This is the lower half of the protective ball round a 46 g indoor drone. Heights count from the seam plane, radii from the ball's axis, bearings from the front, which is -y.

- Stand level on the floor, 46.2 mm below the seam.
- Meet the upper half at a rim of 62.5 mm outer radius. Six pegs, 1.2 mm thick and 1.3 long, come down at x, y = (±20.3, -59.9), (±63.1, 0), (±26.4, 56.9).
- Hold eight 1.4 mm screws at radius 62.8, bearings ±36° and ±66° and the same from the rear. They reach 3.9 mm below the seam, through bracket eyes 4.4 mm wide and 1.0 thick that lie under it.
- Surround the lower half of a 33.8 × 31 mm oval front panel with a groove 58.65 to 60.6 mm from the axis, and stop its back, at 57.75, when struck.
- House half of a 50 × 3 × 1 mm light strip at the rear, inner radius 62. It shines outward, and its two 0.7 mm wires lead inward through the seam at x, y = (-23.5, 57.3).
- Let a hand in from below and an 18 × 8 mm battery out, low at the front.
- Take a 1 m fall, about 26 N.
- 30,000 a year.

The half must be light, open and able to spring back, so it is a polypropylene lattice, injection moulded along the pole. Oval struts lie with their width level, which lets a plain two-way mould part along their flanks.

The struts end in a flat standing ring, 3.4 mm wide at 37.5 mm mean radius. Its middle stays open for a hand, and the front gap above it, about 40 mm wide, passes the battery.

Each screw has a lug of 4.4 mm with a seat 1.0 mm deep for the bracket's eye. Below the eye only 2.9 mm of screw remains. A boss therefore carries the 1.1 mm pilot down to 4.1 mm, so that all of it lies in the pilot: two diameters, point included.

Two blocks behind the panel's frame stand 0.11 to 0.18 mm off the panel's back, as their faces are drafted, and take a knock. Four ribs in the rear groove squeeze the light strip, so it needs no glue.

CAD program (build123d, mm):

```python
"""Lower cage."""

from functools import cache
from math import cos, degrees, hypot, radians, sin, tan
from build123d import *

SEAM = 46.2  # above the floor
DRAFT = 0.6
SLOPE = tan(radians(DRAFT))
BALL_R = 62.5
RIM_T, RIM_H = 1.4, 2.2
DISC_R = 6.4  # half discs where the stars' tips reach the rim
STARS = [36 + 72 * k for k in range(5)]  # bearings
BOW_CENTRE, BOW_R = Vector(0, 0, -6), 68  # struts bow away from this point, with this radius
KNEE_BLEND = 1.8
CROWN, CROWN_KNEE, HIGH_RING = (0, 57.4, 0), (18.8, 54.4, 36), (33.8, 47.3, 0)
UPPER_NODES = [(50, 35.5, 12), (54.1, 28.2, 36), (58.7, 21, 14)]  # high knee, low ring, low knee
LOWER_NODES = [(49, 34, 12), (53.7, 27, 36), (58.3, 20.1, 14)]
ARCH_KNEE, ARCH_END, FOOT = (59.7, 12.2, 0), (60.85, 4.4, 12.7), (61.2, 4, 14)
RING_A, RING_B = 5.7, 6.7  # half axes of a ring's centre line: level, and down the slope
RING_SECTION = (1.35, 2.1)  # wide, deep
SPOKE = [(1.45, 1.55)] * 2
CROWN_STRUT = [(1.5, 1.6)] * 4
HIGH_STRUT = [(1.5, 1.7), (1.55, 2.0), (1.55, 2.1), (1.6, 2.5)]
LOW_STRUT = [(1.5, 1.7), (1.5, 1.6), (1.5, 1.6), (1.6, 1.1)]
ARCH_STRUT = [(1.3, 1.5)] * 4
STAY = [(1.5, 0.9), (1.5, 1.3)]
STAND_R, STAND_W, STAND_T = 37.5, 3.4, 1.8  # standing ring
STAND_NODE = (STAND_R + 1.3, SEAM - 1.0, 3.5)
STAND_STRUT = [(1.5, 1.5), *HIGH_STRUT[1:]]
SCREW_CIRCLE = 62.8
SCREW_BEARINGS = (36, 66)  # in each quarter
SEAM_SCREWS = [turn + side * b for turn in (0, 180) for side in (1, -1) for b in SCREW_BEARINGS]
LUG_D = 4.4
LUG_BLEND = 1.8
NUT_D, NUT_H = 3, 4.1  # a boss under each lower lug gives the screw two diameters of thread
PEG_LUGS = [(side * x, y) for side in (1, -1) for x, y in ((20.3, -59.9), (63.1, 0), (26.4, 56.9))]
PEG_LUG_D = 2.9
PEG_LUG_H = 1.5
PEG_D = 1.2
PLAY = 0.1
PILOT_D = 1.1
PANEL_A, PANEL_B = 16.9, 15.5  # half axes
BEZEL_W, BEZEL_T, BEZEL_BACK = 2.5, 1.5, 58.95
BACKSTOP_X, BACKSTOP_H, BACKSTOP_BACK, BACKSTOP_FACE = (15.5, 18.4), 12, 56.5, 57.7  # two stops of the lower half take a knock on the panel
LIGHT_L, LIGHT_W, LIGHT_T = 50, 3, 1.0
GROOVE_WALL, GROOVE_END = 0.8, 0.3  # on all sides of the strip; play at each end, in degrees
GROOVE_R = BALL_R - RIM_T + GROOVE_WALL
LIGHT_R = GROOVE_R + PLAY + LIGHT_T  # its lit face
LIGHT_ARC = degrees(LIGHT_L / (LIGHT_R - LIGHT_T / 2))
PANES, PANE_ARC, PANE_H = (166.5, 180, 193.5), 10.5, 1.4  # it shines aft through three windows
GRIPS, GRIP_ARC, LIGHT_PINCH = (160, 173, 187, 200), 1.5, 0.1  # four ribs in the lower groove squeeze its silicone
LEAD_BEARING, LEAD_PINCH = 202.3, 0.1  # the seam grips its lead
EYE_T = 1.0
WIRE_D = 0.7


def node(place, star=0, side=1):
    """A node of the star at that bearing, on one side of it."""
    r, z, bearing = place
    return Vector(r * sin(radians(star + side * bearing)), -r * cos(radians(star + side * bearing)), z)


def facing(bearing):
    """Turns +x to that bearing."""
    return Rot(0, 0, bearing - 90)


def moved(place, plane):
    return Plane(place * plane.location)


def ring_line(place, star=0, side=1):
    """The plane of a ring, and its half axes."""
    centre = node(place, star, side)
    if place == CROWN:
        return Plane(centre), RING_A, RING_A
    return Plane(centre, x_dir=Vector(0, 0, 1).cross(centre), z_dir=centre - BOW_CENTRE), RING_A, RING_B


def on_ring(ring, toward):
    """Where a strut that heads for a point leaves the ring's centre line."""
    plane, a, b = ring
    p = plane.to_local_coords(toward)
    return plane.from_local_coords(Vector(p.X, p.Y) / hypot(p.X / a, p.Y / b))


def bow(start, end, radius=BOW_R):
    middle, along = (start + end) / 2, (end - start).normalized()
    out = middle - BOW_CENTRE
    out = (out - along * out.dot(along)).normalized()
    return Edge.make_three_point_arc(start, middle + out * (end - start).length ** 2 / (8 * radius), end)


def kinked(start, knee, end, radius=BOW_R):
    """Two bows and the blend between them."""
    first, last = bow(start, knee, radius), bow(knee, end, radius)
    first, last = first.trim(0, 1 - KNEE_BLEND / first.length), last.trim(KNEE_BLEND / last.length, 1)
    handle = 0.62 * KNEE_BLEND
    return [first, Edge.make_bezier(first @ 1, first @ 1 + first % 1 * handle, last @ 0 - last % 0 * handle, last @ 0), last]


def lattice(upper):
    """The rings and struts of one half: each strut as its path and its sections."""
    crown, rings, struts = ring_line(CROWN), [], []
    high_knee, low_ring, low_knee = UPPER_NODES if upper else LOWER_NODES
    for star in STARS:
        high = ring_line(HIGH_RING, star)
        rings.append(ring_line(low_ring, star))
        struts.append((kinked(node(ARCH_END, star, -1), node(ARCH_KNEE, star), node(ARCH_END, star), 6 * BOW_R), ARCH_STRUT))
        for side in (1, -1):
            low, knee = ring_line(low_ring, star, side), node(high_knee, star, side)
            start = on_ring(high, knee) if upper else node(STAND_NODE, star, side)
            struts.append((kinked(start, knee, on_ring(low, knee)), HIGH_STRUT if upper else STAND_STRUT))
            knee = node(low_knee, star, side)
            struts.append((kinked(on_ring(low, knee), knee, node(FOOT, star, side)), LOW_STRUT))
        if upper:
            knee = node(CROWN_KNEE, star)
            rings.append(high)
            struts.append(([bow(on_ring(crown, node(HIGH_RING, star)), on_ring(high, node(CROWN)))], SPOKE))
            struts.append((kinked(on_ring(high, knee), knee, on_ring(ring_line(HIGH_RING, star + 72), knee)), CROWN_STRUT))
    bezel_top = Vector(0, -BEZEL_BACK + 0.05, PANEL_B + BEZEL_W / 2)
    struts.append(([bow(on_ring(ring_line(low_ring, STARS[0], -1), bezel_top) + Vector(0, -0.7, 0.4), bezel_top)], STAY))
    return rings + [crown] * upper, struts


def strut(path, sections):
    """An oval bar along the path; its width lies level, so that the mould parts along its flanks."""
    skin, ovals = [], []
    for edge, (w0, h0), (w1, h1) in zip(path, sections, sections[1:]):
        for t in (0, 0.25, 0.5, 0.75, 1):
            across = Plane(edge @ t, x_dir=Vector(0, 0, 1).cross(edge % t).cross(edge % t), z_dir=edge % t)
            ovals.append(Wire([Edge.make_ellipse((h0 + (h1 - h0) * t) / 2, (w0 + (w1 - w0) * t) / 2, across)]))
        skin += Solid.make_loft(ovals[-5:]).faces().filter_by(GeomType.BSPLINE)
    return Solid(Shell([Face(ovals[0]), *skin, Face(ovals[-1])]))


@cache
def ring(a, b):
    with BuildPart() as part:
        with BuildLine() as line:
            for start in (0, 90, 180, 270):
                EllipticalCenterArc((0, 0), a, b, start_angle=start, arc_size=90)
        with BuildSketch(Plane((a, 0, 0), x_dir=(0, 0, -1), z_dir=(0, 1, 0))):
            Ellipse(RING_SECTION[1] / 2, RING_SECTION[0] / 2)
        sweep(path=line.wire())
    return part.part


DISCS = [star + side * FOOT[2] for star in STARS for side in (1, -1)]
BEZEL_PLANE = Plane.XZ.offset(BEZEL_BACK).rotated((-DRAFT, 0, 0))
ON_Z = (Align.CENTER, Align.CENTER, Align.MIN)


def seam_places(bearings, z=0):
    return [facing(b) * Pos(SCREW_CIRCLE, 0, z) for b in bearings]


def arc_block(r0, r1, z0, z1, bearing, arc):
    """A piece of a ring of rectangular section, from that bearing on."""
    with BuildPart() as block:
        with BuildSketch(moved(facing(bearing), Plane.XZ)):
            Polygon((r0, z0), (r1, z0), (r1, z1), (r0, z1), align=None)
        revolve(axis=Axis.Z, revolution_arc=arc)
    return block.part


def backstops(face):
    """A block behind each side of the panel's frame, from that distance before the ball's axis back."""
    block = Pos(0, -(face + BACKSTOP_BACK) / 2) * drafted(*BACKSTOP_X, face - BACKSTOP_BACK, BACKSTOP_H, 0)
    with BuildPart() as stops:
        add(block)
        mirror(about=Plane.YZ)
        with BuildSketch(BEZEL_PLANE):
            Ellipse(PANEL_A + BEZEL_W, PANEL_B + BEZEL_W)
        extrude(amount=5, both=True, mode=Mode.INTERSECT)
    return stops.part


@cache
def lug():
    """A screw's lug on the rim at +x, blended into it on both sides."""
    with BuildPart() as part:
        with BuildSketch() as plan:
            Circle(BALL_R - PLAY, align=Align.CENTER)
            Circle(BALL_R - RIM_T + PLAY, mode=Mode.SUBTRACT)
            Rectangle(2 * SCREW_CIRCLE, 2.5 * LUG_D, align=(Align.MIN, Align.CENTER), mode=Mode.INTERSECT)
            with Locations((SCREW_CIRCLE, 0)):
                Circle(LUG_D / 2)
            fillet([v for v in plan.vertices() if 1 < abs(v.Y) < LUG_D and v.X > BALL_R - RIM_T / 2], LUG_BLEND)
        extrude(amount=RIM_H)
    return part.part


def about(bearing, arc):
    return bearing - arc / 2, arc


def light_room(upper):
    """What the tail light, its windows and its lead take out of one half's seam face."""
    outside, depth = LIGHT_R + GROOVE_WALL + 0.5, LIGHT_W / 2 + PLAY
    with BuildPart() as room:
        add(arc_block(GROOVE_R, LIGHT_R, 0, depth, *about(180, LIGHT_ARC + 2 * GROOVE_END)))
        add([arc_block(LIGHT_R - PLAY, outside, 0, PANE_H / 2, *about(b, PANE_ARC)) for b in PANES])
        with Locations(facing(LEAD_BEARING if upper else -LEAD_BEARING) * Pos(GROOVE_R, 0)):
            Box(2 * GROOVE_WALL + 0.4, 2 * WIRE_D + PLAY, (WIRE_D - LEAD_PINCH) / 2, align=ON_Z)
        for bearing in () if upper else GRIPS:
            with BuildSketch(moved(facing(bearing - GRIP_ARC / 2), Plane.XZ)):
                crest = GROOVE_R + PLAY + LIGHT_PINCH
                Polygon((GROOVE_R, 0), (crest, 0.5), (crest, depth), (GROOVE_R, depth), align=None)
            revolve(axis=Axis.Z, revolution_arc=GRIP_ARC, mode=Mode.SUBTRACT)
    return room.part


def cage_half(upper):
    """What the two halves share. The seam lies on z = 0 and the half above it."""
    (rings, struts), screw_lug, groove = lattice(upper), lug(), light_room(upper)
    with BuildPart() as rim:
        Cylinder(BALL_R + 1, RIM_H, align=ON_Z, rotation=(0, 0, -90))
        with BuildSketch(*[moved(facing(b), Plane.YZ.offset(BALL_R - 5)) for b in DISCS]):
            Circle(DISC_R)
        extrude(amount=6)
        Sphere(BALL_R, rotation=(0, 0, -90), mode=Mode.INTERSECT)
        with BuildSketch(BEZEL_PLANE) as bezel:
            Ellipse(PANEL_A + BEZEL_W, PANEL_B + BEZEL_W)
        extrude(amount=-2)  # gussets between the panel's frame and the rim
        Cone(BALL_R - RIM_T, BALL_R - RIM_T - 4 * PANEL_B * SLOPE, 2 * PANEL_B, align=ON_Z, rotation=(0, 0, -90), mode=Mode.SUBTRACT)
        extrude(bezel.sketch, amount=BEZEL_T)
        split(bisect_by=Plane.XY)
        if not upper:
            add(backstops(BEZEL_BACK + 0.3))  # their roots, which the opening trims
        with BuildSketch(Plane.XZ.offset(BEZEL_BACK - 3)):
            Ellipse(PANEL_A + PLAY, PANEL_B + PLAY)
        extrude(amount=10, mode=Mode.SUBTRACT)
        if not upper:
            add(backstops(BACKSTOP_FACE))
        add([facing(b) * screw_lug for b in SEAM_SCREWS])
        with Locations(PEG_LUGS):
            Cylinder(PEG_LUG_D / 2, PEG_LUG_H, align=ON_Z)
        add(arc_block(GROOVE_R - GROOVE_WALL / 2, LIGHT_R + GROOVE_WALL, 0, LIGHT_W / 2 + PLAY + GROOVE_WALL, *about(180, LIGHT_ARC + 2.4)))
        add(groove, mode=Mode.SUBTRACT)
    with BuildPart() as half:
        add([rim.part, *(plane * ring(a, b) for plane, a, b in rings), *(strut(*s) for s in struts)], clean=False)
    return half.part


@cache
def eye_seats():
    """Room for the brackets' eyes and tongues in the lower half's seam face."""
    with BuildPart() as seats:
        with BuildSketch():
            with Locations(seam_places(SEAM_SCREWS)):
                Rectangle(1.5 * LUG_D, LUG_D + 2 * PLAY)
        extrude(amount=EYE_T)
    return seats.part


@cache
def make_lower_cage():
    """Drawn seam down, as it is moulded: turned half round about the y axis, so x and z are the reverse of the brief's."""
    half, seats = cage_half(upper=False), eye_seats()
    with BuildPart() as cage:
        add(half)
        with BuildSketch(Plane.XZ):
            with Locations((STAND_R, SEAM - STAND_T / 2)):
                RectangleRounded(STAND_W, STAND_T, 0.4)
        revolve(axis=Axis.Z)
        add(seats, mode=Mode.SUBTRACT)
        with Locations(seam_places(SEAM_SCREWS, RIM_H)):
            Cone(NUT_D / 2 + 0.2, NUT_D / 2, NUT_H - RIM_H, align=ON_Z)
        with Locations(seam_places(SEAM_SCREWS, NUT_H)):
            Hole(PILOT_D / 2, NUT_H)
        with Locations([(x, y, PEG_LUG_H) for x, y in PEG_LUGS]):
            Hole(PEG_D / 2 + PLAY / 2, PEG_LUG_H)
    return cage.part


def drafted(u0, u1, width, z0, z1, taper=DRAFT):
    """A block from u0 to u1 along x, drafted from z0 toward z1."""
    with BuildPart() as block:
        with BuildSketch(Plane.XY.offset(z0)):
            with Locations(((u0 + u1) / 2, 0)):
                Rectangle(u1 - u0, width)
        extrude(amount=z1 - z0, taper=taper)
    return block.part


result = make_lower_cage()
```
